A toy quadcopter holds its height by a pressure sensor on its circuit board, and gusts from the rotors and flashes from nearby lights upset the reading. Cover the sensor so that still air pressure gets through and draughts and light don't.

The sensor is 2 x 2.5 mm and 0.95 mm tall, with its port in the top. From its centre, connectors begin 3.4 mm away along the short side. Along the long side there are 5.5 mm free each way, and nothing is close above. The cover has to stay on through crashes, and no glue may come near the port. It is put on by hand as the last step on the finished board, 100,000 times a year.

Open-cell foam lets pressure through slowly and breaks up gusts, so a small block pressed over the sensor is enough. At 3 mm thick it still covers the 0.95 mm sensor well, and it keeps light off as long as the foam is black; pale foam would let some through.

Glue is the difficulty. I cut the block from strip that carries two lanes of adhesive 4 mm apart. At 8 mm long, each end has 2 mm of adhesive for the board, and the dry middle spans the 2.5 mm sensor with 0.75 mm to spare on each side. The width is 4.5 mm, which covers the sensor's 2 mm and ends over 1 mm short of the connectors. A steel-rule die cuts across both lanes, and 1 mm corners keep the ends from peeling.

The model, in FreeCAD:

```python
"""Barometer foam."""

import FreeCAD as App
import Part
from FreeCAD import Vector

BAROMETER_FOAM = (4.5, 8, 3)  # pressed over the sensor; its two ends stick to the board, and its dry middle lies on the port
PAD_CORNER_R = 1


def die_cut(length, width, thickness):
    pad = Part.makeBox(length, width, thickness, Vector(-length / 2, -width / 2, 0))
    corners = [e for e in pad.Edges if abs(e.CenterOfMass.z - thickness / 2) < 1e-6]
    return pad.makeFillet(PAD_CORNER_R, corners)


result = die_cut(*BAROMETER_FOAM)
Part.show(result)
```
